This part sits at the focus of a 70 mm lens in a radiometer and hands the sun's light to a fibre. It must limit the field to about 0.8°. Distances are from the focal plane. Ahead, the beam narrows from 11 mm at 68. A slide with an M8 × 0.75 thread stands from 22.5 to 28.8, with a lock nut 4 high behind it; focus is set by turning the part in that thread and must stay put. Behind, a plano-convex lens 3 across lies with its flat face at the focal plane, followed by a bonded sleeve, 3 across and 5 long. The fibre's face comes at 7.5, in an SMA 905 plug with a 3.16 ferrule 9.8 long and a 1/4-36 nut. It works warm and dry, without load, and must not reflect. Forty a year.

A field of 0.8° at 70 mm is a hole of 1 mm, so a wall 0.5 thick with a 1 mm hole stands in the focal plane. Stop, lens seat and ferrule bore must lie on one axis, which is why I turn them in one piece, 44.3 long. Brass cuts cleanly at these sizes and can be blackened.

Ahead of the stop the bore is 5, just wide enough for the beam at the front end, 27 away. The M8 × 0.75 thread is 14 long: 4.5 mm sits in the slide, and the rest takes the nut and the focusing travel. Behind the stop a 3.05 bore, 7 deep, holds lens and sleeve. It then opens to 3.2 for the ferrule, inside the 1/4-36 thread. The plug stops on the end of that thread, which fixes the fibre's distance. Two flats, 7 across, take a spanner for focusing.

The part in build123d (millimetres):

```python
"""Fibre barrel. The field stop lies at z = 0, with the field lens's seat behind it; the long thread sets the focus, and the short one takes an SMA 905 plug."""

from build123d import *

LEAD = 0.5  # lead-in chamfer
THREAD_RELIEF_W = 1.5
THREAD_RELIEF_DEEP = 0.6
BARREL_M, BARREL_FRONT, BARREL_THREAD_L, BARREL_BORE, FOCUS_Z, FIELD_STOP_D, FIELD_STOP_T = 8, 17, 14, 5, -10, 1, 0.5
BARREL_FLATS, BARREL_FLATS_L = 7, 6
FIELD_LENS_SEAT = 3.05
FIBRE_GAP = 7.5
SMA_D = 6.35
SMA_L = 9.8
FERRULE_D = 3.2


def side(way, x, z=0):
    """The face at x that looks right (1) or left (-1), with its y upward."""
    return Plane((way * x, 0, z), x_dir=(0, way, 0), z_dir=(way, 0, 0))


def spanner_flats(across, low, length):
    with Locations(side(1, across / 2, low), side(-1, across / 2, low)):
        Box(2 * across, length, across, align=(Align.CENTER, Align.MIN, Align.MIN), mode=Mode.SUBTRACT)


def half_section(*corners):
    """The sketch of a turned piece from corners (diameter, z); a third number chamfers that corner."""
    points = []
    for before, (d, z, *edge), after in zip(corners[-1:] + corners[:-1], corners, corners[1:] + corners[:1]):
        here = Vector(d / 2, z)
        points += [here + (Vector(other[0] / 2, other[1]) - here).normalized() * edge[0] for other in (before, after)] if edge else [here]
    with BuildSketch(Plane.XZ) as section:
        with BuildLine():
            Polyline(*points, close=True)
        make_face()
    return section.sketch


def relief(diameter, z, way=1, width=THREAD_RELIEF_W, deep=THREAD_RELIEF_DEEP):
    """Corners of the run-out groove of a male thread that starts at z, on a shoulder."""
    return [(diameter - 2 * deep, z), (diameter - 2 * deep, z + way * width), (diameter, z + way * width)]


BARREL_L = BARREL_FRONT - FOCUS_Z


def barrel_blank():
    neck, seat, end = BARREL_M - 2 * THREAD_RELIEF_DEEP, LEAD - FIBRE_GAP, -FIBRE_GAP - SMA_L
    with BuildPart() as blank:
        revolve(half_section((FIELD_STOP_D, 0), (FIELD_LENS_SEAT, 0), (FIELD_LENS_SEAT, seat), (FERRULE_D, seat), (FERRULE_D, end, 0.3), (SMA_D, end, LEAD),
                             *relief(SMA_D, -FIBRE_GAP, -1)[::-1], (BARREL_M, -FIBRE_GAP, 0.3),
                             (BARREL_M, BARREL_L - BARREL_THREAD_L - THREAD_RELIEF_W), (neck, BARREL_L - BARREL_THREAD_L - THREAD_RELIEF_W), (neck, BARREL_L - BARREL_THREAD_L),
                             (BARREL_M, BARREL_L - BARREL_THREAD_L), (BARREL_M, BARREL_L, LEAD), (BARREL_BORE, BARREL_L), (BARREL_BORE, FIELD_STOP_T), (FIELD_STOP_D, FIELD_STOP_T)))
    return blank.part


with BuildPart() as barrel:
    add(barrel_blank())
    spanner_flats(BARREL_FLATS, -FIBRE_GAP, BARREL_FLATS_L)

result = barrel.part
```
